- Holds the spur gears that turn three lift screws together in a mobile robot; 120 a year.
- Datum: the idler's axis and the top of the steel base plate on which the case stands. x runs rearward.
- Idler: tip diameter 99 mm, on a 60 × 78 × 10 bearing held by its inner ring, at heights 12 to 22.
- A camera looks down the idler's axis and needs a clear view 50 mm wide. A 62 mm glass disc is bonded underneath, in a 63 mm hole through the base plate.
- Screw gears: tip diameter 57 mm, at (−75, 0) and (45, ±60). Each screw's foot runs in an 8 × 22 × 7 bearing at heights 3 to 10.
- Pinion: tip diameter 30 mm, at (61.5, 0). Its 19 mm hub reaches down to height 4.5.
- A flat cover closes the case at height 25.
- Room: walls at x = −127 and 85. Wheel motors, 59 mm across at their inner ends, begin 79 mm to either side at x = −17, with their axis at height 45; they ride up and down by 3.5 mm.
- Tooth force: up to 230 N.

The gears run well only if their centres are right: 75 mm from idler to each screw, 61.5 mm to the pinion. I mill the case from solid 6061 and cut every seat and dowel hole in one set-up. A casting would need the same machining and a pattern besides.

The floor is 10 mm thick. Each foot bearing sinks 7 mm into it, with a 1 mm relief so that its inner ring turns free. The pinion's hub has a recess of its own.

The idler's axle is part of the case: a 60 mm tube with a 52 mm eye for the camera, and a 2 mm shoulder that lifts the bearing off the floor.

Pockets leave 2.5 mm round each gear's tips. The outline follows them with walls of about 5 mm or more, but 3 mm behind the pinion, and narrows to 59 mm either side where the wheel motors come close. Four M5 screws and two 5 mm pins pass right through to the base.

CAD program (build123d, mm):

```python
"""Gear case. The idler's axis stands at x = 17, y = 0; z = 0 is the top of the base plate."""

from collections import namedtuple
from math import acos, radians, sin, tan
from build123d import *

Z = Vector(0, 0, 1)
SEAT = 0.01
LEAD_IN = 0.3  # the chamfer at the mouth of a reamed hole
POST_X = -58
SCREW_X = 62
LIFT_SCREWS = [(POST_X, 0), (SCREW_X, -60), (SCREW_X, 60)]
MODULE = 1.5
IDLER_Z = 64
GEAR_Z = 36
PINION_Z = 18
IDLER_X = POST_X + MODULE * (IDLER_Z + GEAR_Z) / 2
PINION_X = IDLER_X + MODULE * (IDLER_Z + PINION_Z) / 2
CASE_H = 25
CASE_FLOOR = 10
CASE_EYE = 52
IDLER_BEARING = (60, 78, 10)
FOOT_BEARING = (8, 22, 7)
GEAR_ROOM = 5
HUB_ROOM = 23
FOOT_RELIEF = 17
CASE_SCREWS, CASE_DOWELS = [(-36, -34), (-36, 34), (92, -35), (92, 35)], [(70, -24), (70, 24)]
PITCH = {2: 0.4, 2.5: 0.45, 3: 0.5, 4: 0.7, 5: 0.8, 6: 1, 8: 1.25}
CLEAR = {2: 2.4, 2.5: 2.9, 3: 3.4, 4: 4.5, 5: 5.5, 6: 6.6, 8: 9}
COUNTERBORE = {3: 6, 4: 8, 5: 10}
SUNK = 2.24  # a countersunk head, in diameters (ISO 10642)
UP = (Align.CENTER, Align.CENTER, Align.MIN)
Hole = namedtuple("Hole", "kind d at along depth pitch runout", defaults=(3,))  # runout: the pitches by which a blind hole is deeper than its thread


def facing(at, out):
    return Plane(at, z_dir=out).location


def holes(kind, d, spots, along, depth, z=None, pitch=None, **more):
    return [Hole(kind, d, Vector(spot) if z is None else Vector(*spot, z), along, depth, pitch or PITCH.get(d), **more) for spot in spots]


def drill_size(hole):
    return round(hole.d - hole.pitch, 2) if hole.kind in ("tapped", "blind") else CLEAR[hole.d] if hole.kind in ("clear", "sunk", "counterbored") else hole.d


def drill_depth(hole):
    """How far the drill's full diameter goes."""
    return hole.depth + {"blind": hole.runout * (hole.pitch or 0), "dowel": 1}.get(hole.kind, 0)


def spun(points):
    return Solid.revolve(Face(Wire.make_polygon([(r, 0, z) for r, z in points])), 360, Axis.Z)


def drill(rows):
    """Sinks a table of holes into the piece that is being built."""
    tools = []
    for hole in rows:
        r, deep = drill_size(hole) / 2, drill_depth(hole)
        mouth = {"sunk": [(SUNK * hole.d / 2, 0), (r, SUNK * hole.d / 2 - r)],
                 "counterbored": [(COUNTERBORE.get(hole.d, 0) / 2, 0), (COUNTERBORE.get(hole.d, 0) / 2, hole.d + 0.2), (r, hole.d + 0.2)],
                 "blind": [(hole.d / 2, 0), (hole.d / 2, hole.depth), (r, hole.depth)],
                 **dict.fromkeys(("reamed", "dowel"), [(r + LEAD_IN, 0), (r, LEAD_IN)])}.get(hole.kind, [(r, 0)])
        side = [(hole.d / 2, 0), (hole.d / 2, deep)] if hole.kind == "tapped" else [*mouth, (r, deep)]
        point = r / tan(radians(59)) if hole.kind in ("drilled", "dowel", "blind") else 0
        tools.append(facing(hole.at, hole.along) * spun([(0, 0), *side, (0, deep + point)]))
    add(tools, mode=Mode.SUBTRACT)


def rounded(points, radius=0):
    """A face through corners (u, v) or (u, v, radius), each rounded."""
    ring, edges = [Vector(p[:2]) for p in points], []
    for a, b, c, p in zip(ring[-1:] + ring, ring, ring[1:] + ring[:1], points):
        u, v, r = (a - b).normalized(), (c - b).normalized(), p[2] if len(p) > 2 else radius
        half = acos(u.dot(v)) / 2
        edges.append((b + u * r / tan(half), b + (u + v).normalized() * (r / sin(half) - r), b + v * r / tan(half)) if r else (b,))
    wire = [Edge.make_three_point_arc(*e) for e in edges if len(e) > 1] + [Edge.make_line(e[-1], f[0]) for e, f in zip(edges, edges[1:] + edges[:1])]
    face = Face(Wire(wire))
    return face if face.normal_at().Z > 0 else -face


def fore_and_aft(points):
    """Corners (u, v, ...) of one half, and their mirror images across v = 0."""
    return [*points, *[(p[0], -p[1], *p[2:]) for p in points[::-1]]]


def disc(centre, diameter):
    return Face(Wire.make_circle(diameter / 2, Plane((*centre, 0))))


def tip_d(teeth):
    return MODULE * (teeth + 2)


PINION_HUB = 7


def gearbox_outline():
    return rounded(fore_and_aft([(SCREW_X + 37, 97, 34), (SCREW_X - 24, 97, 24), (23, 59, 8), (0, 59, 40), (POST_X - 37, 29, 25)]))


CASE_HOLES = holes("clear", 5, CASE_SCREWS, -Z, CASE_H, z=CASE_H) + holes("reamed", 5, CASE_DOWELS, -Z, CASE_H, z=CASE_H)

with BuildPart() as case:
    extrude(gearbox_outline(), CASE_H, Z)
    with BuildSketch(Plane.XY.offset(CASE_FLOOR)):
        add([disc((IDLER_X, 0), tip_d(IDLER_Z) + GEAR_ROOM), disc((PINION_X, 0), tip_d(PINION_Z) + GEAR_ROOM), *[disc(at, tip_d(GEAR_Z) + GEAR_ROOM) for at in LIFT_SCREWS]])
    extrude(amount=CASE_H, mode=Mode.SUBTRACT)
    with Locations((IDLER_X, 0, CASE_FLOOR)):  # the hollow axle of the idler, through which the floor camera looks
        Cylinder(IDLER_BEARING[0] / 2 + 2, 2, align=UP)
        Cylinder((IDLER_BEARING[0] + SEAT) / 2, CASE_H - CASE_FLOOR, align=UP)
        Cylinder(CASE_EYE / 2, 2 * CASE_H, mode=Mode.SUBTRACT)
    with Locations([(*at, CASE_FLOOR - FOOT_BEARING[2]) for at in LIFT_SCREWS]):  # bearing seats, relieved under the inner rings
        Cylinder((FOOT_BEARING[1] - SEAT) / 2, FOOT_BEARING[2], align=UP, mode=Mode.SUBTRACT)
        Cylinder(FOOT_RELIEF / 2, 2, mode=Mode.SUBTRACT)
    with Locations((PINION_X, 0, CASE_FLOOR - PINION_HUB)):
        Cylinder(HUB_ROOM / 2, PINION_HUB, align=UP, mode=Mode.SUBTRACT)
    drill(CASE_HOLES)

result = case.part
```
